A desk robot shows its mood with two eyebrows that must read from across a room and match its copper-coloured head; each rides on a small servo's horn and swings 20° each way at 300°/s. Taking the horn's axis and front face as datum, the horn is 1.4 mm thick with two 0.8 mm holes at 1 mm either side and 6.8 mm up; a fixed pane lies 2 to 3.5 mm in front, with a slot 9.6 by 3.6 mm centred 6.5 mm up, the eye below ends 1.8 mm under the axis, and the dome leaves 19 mm at 14 mm outboard of it. The other brow's axis is 56.4 mm away, the servo stalls at 0.04 N m, and 100 brows are needed a year.

A coil looks bold for its weight: about 670 mm of 0.7 mm wire weighs some 2.3 g, a load of at most about 0.2 N mm on a servo that stalls at 40. The wire is phosphor bronze, which bends springily without cracking, and is copper-plated for colour.

The 23 turns have a 4.3 mm radius and follow an arch of 34 mm radius over 44°, which gives a brow about 27 mm wide. On the inside of the arch the turns still stand 0.2 mm apart.

The coil's middle lies 12.2 mm in front of the horn, so its back stays 4 mm clear of the pane. Both ends run back, crank inward 6 mm in front of the horn, 2 mm clear of the pane, and enter the two holes as legs. Two legs stop the brow from turning on the horn, and glue holds them in, as 0.7 mm wire is loose in a 0.8 mm hole. All cranks share a 1.5 mm bend radius.

The part in FreeCAD (millimetres):

```python
"""Brow."""

import math
import FreeCAD as App
import Part
from FreeCAD import Vector

HORN_T = 1.4
BROW_WIRE, BROW_COIL_R, BROW_ARCH_R, BROW_ARCH_DROP, BROW_SPAN, BROW_TURNS = 0.7, 4.3, 34, 24.7, 44, 23
BROW_Y, BROW_CRANK_Y, BROW_LEG_X, BROW_BEND = -12.2, -6, 1, 1.5  # from the horn's front


def rounded_polyline(points, radius):
    """Edges through the points, in order, with the square corners rounded."""
    edges = []
    start = points[0]
    for before, corner, after in zip(points, points[1:], points[2:]):
        u = (before - corner).normalize() * radius
        v = (after - corner).normalize() * radius
        middle = corner + (u + v) * (1 - math.sqrt(0.5))
        edges.append(Part.LineSegment(start, corner + u).toShape())
        edges.append(Part.Arc(corner + u, middle, corner + v).toShape())
        start = corner + v
    edges.append(Part.LineSegment(start, points[-1]).toShape())
    return edges


def brow_path():
    """Half turns that zigzag along an arch, and two cranked legs that go back into the horn."""
    count = 2 * BROW_TURNS

    def spot(k, r):
        a = math.radians(BROW_SPAN * (k / (count + 3) - 0.5))
        return Vector(r * math.sin(a), BROW_Y, r * math.cos(a) - BROW_ARCH_DROP)

    def leg(end):
        x = math.copysign(BROW_LEG_X, end.x)
        return [end, Vector(end.x, BROW_CRANK_Y, end.z), Vector(x, BROW_CRANK_Y, end.z), Vector(x, HORN_T, end.z)]

    spots = [spot(0, BROW_ARCH_R), *[spot(k + 2, BROW_ARCH_R + BROW_COIL_R * (-1) ** k) for k in range(count)], spot(count + 3, BROW_ARCH_R)]
    edges = rounded_polyline(leg(spots[0])[::-1], BROW_BEND)
    for k, (a, b) in enumerate(zip(spots, spots[1:])):
        middle = (a + b) * 0.5 - Vector(0, (-1) ** k * (b - a).Length / 2, 0)
        edges.append(Part.Arc(a, middle, b).toShape())
    edges += rounded_polyline(leg(spots[-1]), BROW_BEND)
    return Part.Wire(edges)


path = brow_path()
profile = Part.Wire([Part.makeCircle(BROW_WIRE / 2, path.OrderedVertexes[0].Point, Vector(0, -1, 0))])

result = path.makePipeShell([profile], True, False)
Part.show(result)
```
